- Fixed axle for a small acetal double gear in a toy's wheel drive. It also keeps the gear from sliding off.
- Datum: the face of the plastic boss that holds it; distances outward, in mm.
- The boss has a blind hole 1.97 wide and 3.3 deep. Its mouth is flared: 2.67 wide at the face, down to 1.97 at 0.35 deep.
- The gear has a 2.12 bore, is 4.5 long and starts 0.1 out. Its hub is 3.8 across at the outer end, where the bore flares to 2.84.
- A turning wheel is in the way of holding the stud at that end: from 5.8 out its flange comes within 0.85 of the axis, and from 6.6 its tyre covers the axis.
- With the wheel held and the motor stalled, the gear's teeth press with 7 N at 3.3 out and 2.5 N at 1.1. In play the gear turns at up to 1,500 rpm.
- Pushed in by hand tool, greased, used indoors.
- 400,000 a year, two in each toy.

Held at one end only, the stud is a cantilever. The hole's flared mouth leaves it free for another 0.35 mm. There the moment is 7 × 3.65 + 2.5 × 1.45 = 29 N mm, and a 2 mm shank sees 32 × 29 / (π × 2³) = 37 MPa. Mild steel is ample.

The shank is 8 mm long: 3.3 in the hole and 4.7 outside, which leaves the gear 0.2 mm of end play. The head is 3.4 mm across, enough to hold the hub without standing out past it, and 0.7 mm thick. It overlaps the hub's end by 0.28 mm all round, outside the flare of the bore. It ends 5.4 mm out, 0.4 short of the wheel's flange.

That head holds about 6.2 mm³, or 2 mm of 2 mm wire, or one diameter. One blow of a heading machine forms it, and at this number heading beats turning, which would cut most of a 3.4 mm bar away. A short taper at the tip finds the hole. The press is light, 0.03 mm, and a knurl on the buried end, not drawn, adds grip. The stud goes in through the gear, so the knurl may be at most 2.08 mm across, to pass the 2.12 bore, and must end within 2.9 mm of the tip. Nickel plating keeps rust off.

The model, in OpenSCAD:

```openscad
// Gear stud. Its tip is at z = 0 and its head is up; the boss's face lies at z = 3.3.

$fn = 96;

PIN_D = 2;  // the shank
STUD_L = 8;  // from the tip to the underside of the head
STUD_HEAD = [3.4, 0.7];  // diameter, height
HEAD_R = 0.3;  // rounding of the head's top edge
TIP = [0.2, 0.4];  // the tip's taper: radially, along the axis

module stud() {
    top = STUD_L + STUD_HEAD[1];
    rotate_extrude()
        polygon(concat(
            [
                [0, 0],
                [PIN_D / 2 - TIP[0], 0],
                [PIN_D / 2, TIP[1]],
                [PIN_D / 2, STUD_L],
                [STUD_HEAD[0] / 2, STUD_L]
            ],
            [for (i = [0 : 24]) let (a = 90 * i / 24)
                [STUD_HEAD[0] / 2 - HEAD_R + HEAD_R * cos(a), top - HEAD_R + HEAD_R * sin(a)]],
            [[0, top]]
        ));
}

stud();
```
